- Red shoulder of an indoor drone that carries the left headlight; 100 a year.
- Datum: deck top at craft centre; x left, y rearward, z up.
- Deck: M2 x 5 screws from below at (27, 0) and (59, 1) reach z = 3. The deck rests on a spacer at (36, 0) and bends there when a hand presses the guard with 20 N; the pod should back it up.
- Canopy flank at x = 21.5, with a wire doorway 14 wide and 22 high about y = 0, to be covered.
- Lamp: 17 mm barrel facing forward, back at y = -4.5, axis at x = 43.5, z = 12.5. M2 x 5 screws from behind, 4.5 either side, into 2.8 mm of thread. Wires 5.2 above and below.
- Clear fin: 13 mm round foot, 4 x 6 peg 2.2 long, at (30.5, -0.5, 26.3), tilted 10° outward.
- Propeller circles: 76 mm about (54, ±47).

The pod has to squeeze between two propeller circles, so it narrows outward; its rear face clears the rear blades by about 1.8 mm. It is a faceted shell with 1 mm walls and a 1.2 mm front, open below and toward the canopy, where it covers the doorway and takes in the wires.

The wall behind the lamp is 2.8 mm. An M2 x 5 screw then enters the barrel by 2.2 mm of its 2.8. A wall of 2.4 mm would be too thin: a screw may be 5.24 mm long and the printed wall 0.2 mm thin, and the tip would then stand 0.24 mm out of the thread, under the LED board. Behind 2.8 mm the longest screw enters by 2.64 mm at most, and the shortest, 4.76 mm long, still by 1.76 mm. The barrel drops into a shallow 17.4 mm recess that centres it, and holes in the rear wall let the key reach the screws.

Two bosses take threaded inserts for the deck screws, with webs to the rear wall. They stand either side of the spacer, so the shell bridges the place where the deck bends.

The fin's seat is a round flat, sunk into the roof toward the rear and standing about 0.5 mm proud toward the front, with a slot of 4.4 x 6.4 mm, which sets the fin's direction.

PA12 powder printing makes the slanted seat, the bosses and the thin shell together, without a mould. The paint is masked off the lamp's seat.

CAD program (CadQuery, mm):

```python
"""Left pod. The shoulder that carries a headlight; it stands on z = 0."""

import cadquery as cq

WALL = 1
FIT = 0.2  # play a side between printed pieces
M2_PRINTED = 2.4
M2_ROOM = 4.4
INSERT_D = 3
INSERT_HOLE_L = 4.5
BOSS_D = 6.4
POD_SCREWS = [(27, 0), (59, 1)]  # either side of the spacer, where the deck bends
FLANK_X = 21.5
POD_X, POD_TIP, POD_FACE_T, POD_EDGE = FLANK_X + FIT, 68, 1.2, 0.6
POD_FRONT = [(POD_TIP, 2.5), (49, 21.5), (33, 25), (POD_X, 27.3)]
POD_REAR = [(POD_TIP, 2.5), (49, 19.5), (33, 27), (POD_X, 27.3)]
POD_PLAN = [(POD_X, -10), (POD_TIP, -2.4), (POD_TIP, 6), (POD_X, 9.5)]
POD_TAB = [(POD_TIP - 1, -2.4), (80.5, -2), (80.5, 7), (POD_TIP - 1, 5.5)]
POD_PANELS = [[(51, 2), (65, 2), (54, 13), (54, 8)], [(24, 2), (35, 2), (32.5, 9), (32.5, 16), (36, 22), (24, 24.5)]]
POD_FIN_AT, POD_FIN_LEAN, POD_FIN_FOOT_D, POD_FIN_PEG = (30.5, -0.5, 26.3), 10, 13, 4
LAMP_X, LAMP_H, LAMP_SEAT_Y = 43.5, 12.5, -4.5
BARREL_D = 17
LAMP_SCREW_X, LAMP_WIRE_Y, LAMP_WIRE_D, LAMP_WALL = 4.5, 5.2, 3, 2.8  # from the lamp's axis: screws to the sides, wires above and below


def pod_body(wall):
    """The pod's outside, or with a wall its room, which is open below and toward the canopy."""
    sections = []
    for y, points in ((POD_PLAN[0][1] - 0.5, POD_FRONT), (POD_PLAN[-1][1] + 0.5, POD_REAR)):
        corners = [(POD_TIP, -3), *points, (POD_X - 3, points[-1][1]), (POD_X - 3, -3)]
        section = cq.Wire.makePolygon([cq.Vector(x, y, z) for x, z in corners], close=True)
        if wall:
            section = section.offset2D(-wall, "intersection")[0]
        sections.append(section)
    front, front_tip, rear_tip, rear = POD_PLAN
    face = POD_FACE_T if wall else 0
    plan = [(x + more, y + inward) for (x, y), more, inward in ((front, 0, face), (front_tip, 0.1, face), (rear_tip, 0.1, -wall), (rear, 0, -wall))]
    body = cq.Workplane(obj=cq.Solid.makeLoft(sections, True))
    return body.intersect(cq.Workplane("XY").polyline(plan).close().extrude(40))


# Where the pod's fin stands
fin_seat = cq.Workplane(cq.Plane(cq.Location(cq.Vector(*POD_FIN_AT), cq.Vector(0, 1, 0), POD_FIN_LEAN)))
lamp = cq.Workplane("XZ", origin=(LAMP_X, LAMP_SEAT_Y, LAMP_H))

room = (
    pod_body(WALL)
    # wall behind the lamp; it keeps the longest screw inside the barrel's thread
    .cut(lamp.workplane(offset=-LAMP_WALL).circle(BARREL_D / 2 + 1.2).extrude(8))
    .cut(fin_seat.workplane(offset=-2.5).circle(POD_FIN_FOOT_D / 2 + 0.6).extrude(8))
    .cut(cq.Workplane("XY").pushPoints(POD_SCREWS).circle(BOSS_D / 2).extrude(INSERT_HOLE_L + 1))
    .cut(
        cq.Workplane("XY")
        .pushPoints([(x, y + 5) for x, y in POD_SCREWS])
        .box(2, 10, INSERT_HOLE_L + 1, centered=(True, True, False))
    )
)

along = cq.Vector(*POD_PLAN[1]) - cq.Vector(*POD_PLAN[0])
front = cq.Plane(origin=(*POD_PLAN[0], 0), xDir=along, normal=along.cross(cq.Vector(0, 0, 1)))

pod = (
    pod_body(0)
    .faces("<Y")
    .edges()
    .filter(lambda e: e.BoundingBox().zmin > 1)
    .chamfer(POD_EDGE)
    .union(fin_seat.circle(POD_FIN_FOOT_D / 2 + 0.3).extrude(-2))
    .cut(room)
    .union(cq.Workplane("XY").polyline(POD_TAB).close().extrude(1))
)
for panel in POD_PANELS:
    pod = pod.cut(cq.Workplane(front).polyline([(x - POD_X, h) for x, h in panel]).close().extrude(0.35, both=True))

pod = (
    pod.cut(fin_seat.circle(POD_FIN_FOOT_D / 2 + 0.4).extrude(4))
    .cut(fin_seat.box(POD_FIN_PEG + 2 * FIT, 1.5 * POD_FIN_PEG + 2 * FIT, 7))
    .cut(lamp.circle(BARREL_D / 2 + FIT).extrude(8))
    .cut(lamp.pushPoints([(LAMP_SCREW_X, 0), (-LAMP_SCREW_X, 0)]).circle(M2_PRINTED / 2).extrude(-3))
    .cut(lamp.pushPoints([(0, LAMP_WIRE_Y), (0, -LAMP_WIRE_Y)]).circle(LAMP_WIRE_D / 2).extrude(-3))
    # for screws and key
    .cut(
        lamp.workplane(offset=-LAMP_WALL - 1)
        .pushPoints([(LAMP_SCREW_X, 0), (-LAMP_SCREW_X, 0)])
        .circle(M2_ROOM / 2)
        .extrude(-15)
    )
    .cut(cq.Workplane("XY").pushPoints(POD_SCREWS).circle(INSERT_D / 2).extrude(INSERT_HOLE_L))
)

result = pod
```
